- Function: touches the ground when a robot rocks backwards, and rolls along until it settles.
- Runs on a fixed anodised aluminium journal, 9.9 mm diameter and 20.3 mm long, between a 14 mm shoulder and a 15 mm washer.
- The journal's centre is 32 mm above level ground, and 286 mm behind the point where the rear wheel carries the robot. On level ground the roller must not drag; it should touch within 2 degrees of tilt.
- Load: 137 N each, for seconds at a time.
- Meets stair edges, wet grit and kerbs, sometimes sideways. Nobody will grease it.
- Two per robot, 160 a year.

A 50 mm diameter leaves 32 − 25 = 7 mm of air under the roller on level ground. Over 286 mm that closes after 1.4° of tilt, inside the 2° asked for.

Acetal runs dry on the journal and doesn't swell much in water, so the roller needs no bush and no grease. The pressure is low: 137 N / (9.9 × 20 mm) = 0.7 MPa.

The bore is reamed to 10 mm, which gives 0.1 mm of play for grit and warmth. The length of 20 mm leaves 0.3 mm between shoulder and washer. Chamfers of 3 mm on both rims help it slide over an edge that it meets sideways, and still leave a 14 mm tread.

160 a year don't justify a mould. The roller is turned from bar, reamed and parted off, and its back is faced in soft jaws.

The model, in build123d:

```python
"""Roller."""

from functools import cache
from math import acos, sin, tan
from build123d import *

Z = Vector(0, 0, 1)
CUT = Mode.SUBTRACT
WORLD = Location()


def facing(point, way, across=None):
    return Location(Plane(Vector(point), x_dir=across, z_dir=way))


def outline(corners):
    """A face from corners (u, v) or (u, v, radius)."""
    points, ends = [Vector(c[0], c[1]) for c in corners], []
    for k, (c, p) in enumerate(zip(corners, points)):
        if len(c) < 3 or not c[2]:
            ends.append((p, None, p))
            continue
        back, on = (points[k - 1] - p).normalized(), (points[(k + 1) % len(points)] - p).normalized()
        half = acos(back.dot(on)) / 2
        ends.append((p + back * c[2] / tan(half), p + (back + on).normalized() * c[2] * (1 / sin(half) - 1), p + on * c[2] / tan(half)))
    with BuildSketch(mode=Mode.PRIVATE) as sketch:
        with BuildLine():
            for (start, middle, end), (following, _, _) in zip(ends, ends[1:] + ends[:1]):
                if middle is not None:
                    ThreePointArc(start, middle, end)
                if (following - end).length > 1e-6:
                    Line(end, following)
        make_face()
    return sketch.sketch.face()


def turned(profile, places=(WORLD,), mode=Mode.ADD):
    """Revolves corners (radius, z) about z, at each of the places."""
    solid = Solid.revolve(Plane.XZ * outline(profile), 360, Axis.Z)
    add([solid.moved(place) for place in places], mode=mode)


def steps(*lengths, lead=0.5):
    """A turned profile from (diameter, from, to) steps, both ends chamfered."""
    points = [p for d, a, b in lengths for p in ((d / 2, a), (d / 2, b))]
    (r0, z0), (r1, z1) = points[0], points[-1]
    ends = ([(r0 - lead, z0), (r0, z0 + lead)], [(r1, z1 - lead), (r1 - lead, z1)]) if lead else (points[:1], points[-1:])
    return [(0, z0), *ends[0], *points[1:-1], *ends[1], (0, z1)]


def drill_each(places, d, depth, ream=False):
    """Drilled or reamed holes; each place's z axis points out of its hole."""
    turned([(0, 0), (d / 2, 0), (d / 2, -depth), (0, -depth - 0.3 * d)], places, CUT)


def drill(point, way, d, depth, ream=False):
    drill_each([facing(point, way)], d, depth, ream)


@cache
def make_roller():
    with BuildPart() as roller:
        turned(steps((50, 0, 20), lead=3))
        drill((0, 0, 20), Z, 10, 22, ream=True)
    return roller.part


result = make_roller()
```
